A stainless chute leaves a machine through a window in its front panel, sloping down at 30 degrees towards the operator. Its front end needs support there, and the space beneath it must be closed to fingers.

The window is 90 mm wide in 1.52 mm sheet. The chute is centred in it, 75 mm wide, with a flat underside about 70 mm wide between its bends. Measured 0.8 mm in front of the panel's face, that underside is 48.0 mm above the window's sill. No gap beside the piece may exceed 12 mm. Someone leaning on the chute's mouth puts about 125 N on the sill. Indoors, one a machine, 20 a year.

One upright plate does both jobs: it stands on the sill like a leg and fills the space under the chute. It is a plain rectangle, laser-cut from stainless 304 so that it welds to the chute.

The height is 47.9 mm, 0.1 less than the space, so it goes in without forcing the chute up. The width is 70.2 mm, the chute's flat underside between the bends. That leaves 9.9 mm on each side of the window, under the 12 allowed.

At 3.04 mm the plate is twice as thick as the panel, so it straddles the sill with 0.76 mm to spare on each face. The load of 125 N on 70.2 x 1.52 mm is only 1.2 MPa. The top edge is left square. Against the 30 degree slope it touches at the front and opens by 1.8 mm at the back, where the weld goes.

The model, in build123d:

```python
"""Chute foot, drawn lying flat: y = 0 is its top edge, under the chute, y = -47.9 its bottom edge, on the sill, and z = 0 its front face."""

from functools import cache
from build123d import *

GA18 = 1.21
GA11 = 3.04


def pair(half, middle=0):
    return (middle - half, middle + half)


CHUTE_W = 75
CHUTE_FOOT_H = 47.9


def block(xs, ys, zs, mode=Mode.ADD):
    with Locations((min(xs), min(ys), min(zs))):
        Box(*(abs(b - a) for a, b in (xs, ys, zs)), align=Align.MIN, mode=mode)


@cache
def make_chute_foot():  # stands on the window's sill and shuts the gap under the chute
    with BuildPart() as piece:
        block(pair(CHUTE_W / 2 - 2 * GA18), (-CHUTE_FOOT_H, 0), (-GA11, 0))
    return piece.part


result = make_chute_foot()
```
